This part joins the rear end of a drone's left landing leg to the frame. Datum: the middle of the rear cross beam's flat underside, x to the right, y to the tail, z up; left and right are seen from the nose.

- The beam is 40 mm wide and ends at x = -120. It has M4 threads at x = -64 and -90, y = -10 and 11.
- The leg is a coated 20 mm tube. Its end is centred at (-135.7, -22.4, -15.0), and it runs down along (-0.21, 0.43, -0.88).
- A 4.5 mm hole crosses the tube 20 mm from its end, along (0.97, 0.01, -0.23).
- A sloping side beam passes above, outboard of x = -120; don't bear on it.
- Outboard of x = -150, from y = -22 toward the tail, a hinge bracket's flat underside lies at z = 0; stay below it.
- Hard landing: 640 N upward at the foot, at x = -233.
- Outdoors, wet. The leg must be replaceable with hand tools.
- 100 a year.

The tube leaves the beam at a compound angle, which would take several set-ups to mill. Printed in PA12, the angle costs nothing, and 100 a year justify no mould.

The landing load levers the part about the beam's end: 640 N x 113 mm = 72 N m. There the flange is about 60 mm wide and 20 mm thick, so it bends at 18 MPa, against roughly 45 for the nylon. A 12 mm flange would reach 50 and break.

A 31 mm boss grips 32 mm of the tube in a 20.4 mm bore, with 0.4 mm of play for the coating and a chamfer at the mouth. The bore stops at the tube's end, so landing loads push on solid nylon and not on the cross bolt. Flat seats on both sides of the boss take the bolt's head and nut. The top is relieved under the side beam. Its last 6 mm lie flush under the hinge bracket, whose support the sum above leaves out.

The part in build123d (millimetres):

```python
"""Leg socket rear left."""

import math
from build123d import *

CUT = Mode.SUBTRACT
SIDES = (-1, 1)
LEAD_IN = 0.5  # chamfer at the mouth of a bore
CLEAR = {3: 3.4, 4: 4.5, 5: 5.5, 6: 6.6, 8: 8.4}
FRAME_Z, FRAME_TILT = 443, 2  # the airframe stands slightly nose up
HINGE_Z = 30
CROSS_Y, CROSS_L, CROSS_W, CROSS_H = 205, 240, 40, 60
BEAM_L = 456
BEAM_W = 30
BEAM_H = 50
BEAM_X = (CROSS_L + BEAM_W) / 2
BEAM_SLOPE = math.degrees(math.atan2(HINGE_Z, CROSS_Y))
SOCKET_SCREWS = [(x, y) for x in (64, 90) for y in (-10, 11)]  # cross beam, underside
LEG_D = 20
LEG_BEND = 50
LEG_X = 233
SPLAY = 13.5
LEG_PATH = [(-210, 376), (-366, 138), (-334, 12), (-200, 0), (-112, 90), (56, 90), (144, 0), (278, 12), (306, 130), (182, 417)]
FOOT_D = 36
SLIP = 0.4  # play of a coated tube in a printed socket
SOCKET_D, SOCKET_GRIP, SOCKET_T, SOCKET_BOLT_AT = 31, 32, 20, 20  # the flange outlasts the leg's tube


def outline(corners, plane=Plane.XY):
    """A face through corners (x, y, radius)."""
    with BuildSketch() as sketch:
        Polygon(*[c[:2] for c in corners], align=None)
        for x, y, radius in corners:
            if radius:
                fillet(sketch.vertices().sort_by_distance((x, y, 0))[0], radius)
    face = sketch.face()
    return plane * (face if face.normal_at().Z > 0 else -face)


def rod(at, along, d, length):
    """A cylinder that starts at a point."""
    return Solid.make_cylinder(d / 2, length, Plane(at, z_dir=along))


def lead_in(at, along, d):
    """The chamfer at the mouth of a bore that goes in from a point."""
    return Solid.make_cone(d / 2 + LEAD_IN, d / 2 - LEAD_IN, 2 * LEAD_IN, Plane(at, z_dir=along))


def slab(xs, ys, zs):
    """A box between two values on each axis."""
    (x0, x1), (y0, y1), (z0, z1) = sorted(xs), sorted(ys), sorted(zs)
    return Solid.make_box(x1 - x0, y1 - y0, z1 - z0, Plane((x0, y0, z0)))


def polar(r, degrees):
    return r * math.cos(math.radians(degrees)), r * math.sin(math.radians(degrees))


def bearing_of(v):
    return math.degrees(math.atan2(v.Y, v.X))


AIRFRAME = Pos(0, 0, FRAME_Z) * Rot(-FRAME_TILT, 0, 0)
BEAMS = {side: AIRFRAME * Pos(side * BEAM_X, 0, 0) * Rot(BEAM_SLOPE, 0, 0) for side in SIDES}
LEG_POINTS = [Vector(*p) for p in LEG_PATH]
RISE = bearing_of(LEG_POINTS[4] - LEG_POINTS[3])  # from each foot up to the hump
DIP = -bearing_of(LEG_POINTS[3] - LEG_POINTS[2])  # from each toe down to the foot
FOOT_ARC, FOOT_LEAN = RISE + DIP, (RISE - DIP) / 2
FOOT_CENTRE = Vector(*polar(LEG_BEND / math.cos(math.radians(FOOT_ARC / 2)), 90 - FOOT_LEAN))
LEG_Z = FOOT_D / 2 - (FOOT_CENTRE.Y - LEG_BEND) * math.cos(math.radians(SPLAY))
LEGS = {s: Location(Plane((s * LEG_X, 0, LEG_Z), x_dir=(0, 1, 0), z_dir=Vector(1, 0, 0).rotate(Axis.Y, -s * SPLAY))) for s in SIDES}


def leg_end(side, end):
    """Origin at the tube's end, z down the tube, x square to the leg's plane."""
    tip, knee = (LEG_POINTS[0], LEG_POINTS[1]) if end < 0 else (LEG_POINTS[-1], LEG_POINTS[-2])
    return LEGS[side] * Location(Plane(tip, x_dir=(0, 0, side), z_dir=knee - tip))


def socket_place(end):
    return AIRFRAME * Pos(0, end * CROSS_Y, end * HINGE_Z - CROSS_H / 2)


side = -1
end = 1

tube = Plane(socket_place(end).inverse() * leg_end(side, end))
tip = tube.origin
near, far = min(-CROSS_W / 2, tip.Y - 18), max(CROSS_W / 2, tip.Y + 18)
plan = [(54, -CROSS_W / 2, 5), (100, -CROSS_W / 2, 0), (116, near, 0), (156, near, 6), (156, far, 6), (54, CROSS_W / 2, 5)]
with BuildPart() as socket:
    extrude(outline([(side * x, y, r) for x, y, r in plan]), -SOCKET_T)
    add(rod(tip - tube.z_dir * 20, tube.z_dir, SOCKET_D, SOCKET_GRIP + 20))
    add(slab((-300, 300), (-100, 100), (0, 50)), mode=CUT)
    add(socket_place(end).inverse() * BEAMS[side] * slab((-16, 16), (-BEAM_L / 2, BEAM_L / 2), (-BEAM_H / 2 - 0.4, 0)), mode=CUT)
    add([rod(tip, tube.z_dir, LEG_D + SLIP, 60), lead_in(tip + tube.z_dir * SOCKET_GRIP, -tube.z_dir, LEG_D + SLIP)], mode=CUT)
    bolt = tip + tube.z_dir * SOCKET_BOLT_AT
    add(rod(bolt - tube.x_dir * 20, tube.x_dir, CLEAR[4], 40), mode=CUT)
    add([rod(bolt + tube.x_dir * s * (SOCKET_D / 2 - 1), tube.x_dir * s, 11, 4) for s in SIDES], mode=CUT)
    add([rod((side * x, end * y, 0), (0, 0, -1), CLEAR[4], SOCKET_T) for x, y in SOCKET_SCREWS], mode=CUT)

result = socket.part
```
